A motor's rotor carries two rows of ten arc magnets on a 36 mm steel core, and something must set their pitch and keep both rows in line while the adhesive cures. Each magnet is 49 mm long, 4 mm thick and 32° wide, on a 36° pitch, and the two rows lie end to end between rings 99.5 mm apart; a band with an inside diameter of 44 mm is then wound over them. The part stays in the rotor at up to 5000 rpm, in a motor whose housing reaches about 105 °C, must not disturb the magnets' field, and is made 10,000 times a year.

The part must be non-magnetic, stable when hot and accurate as made, so I mould it in glass-filled PPS.

Two rows of 49 mm leave 1.5 mm of the 99.5 mm, and that is the ring's thickness. Its 36.1 mm bore slides along the core. Its outside is 43.4 mm, so the ring and its gate stay under the band.

Ten fingers stand on each face, halfway between the poles. Because one moulding carries both sets, the rows line up by themselves. The 4° gap between magnets is 1.28 mm at the fingers' inner edge; at 1.15 mm wide they leave about 0.07 mm a side, enough to slip the magnets in. They are 8 mm long, since they only have to guide one end of each magnet, and are tapered by 0.5° to leave the mould.

The part in build123d (millimetres):

```python
"""Magnet spacer. It lies between the two rows of magnets; its fingers set the pole pitch and keep the rows in line."""

from build123d import *

POLES = 10
MAGNET_T = 4
SPACER_D, SPACER_T, SPACER_PLAY, FINGER = 43.4, 1.5, 0.1, (3.2, 1.15, 8)  # between the two rows of magnets, its gate clear of the band; a finger's depth, width and length
CORE_D = 36

with BuildPart() as spacer:
    Cylinder(SPACER_D / 2, SPACER_T)
    Hole((CORE_D + SPACER_PLAY) / 2)
    for way in (1, -1):
        with BuildSketch(Plane.XY.offset(way * SPACER_T / 2)), PolarLocations((CORE_D + MAGNET_T) / 2, POLES, 180 / POLES):
            Rectangle(*FINGER[:2])
        extrude(amount=way * FINGER[2], taper=0.5)

result = spacer.part
```
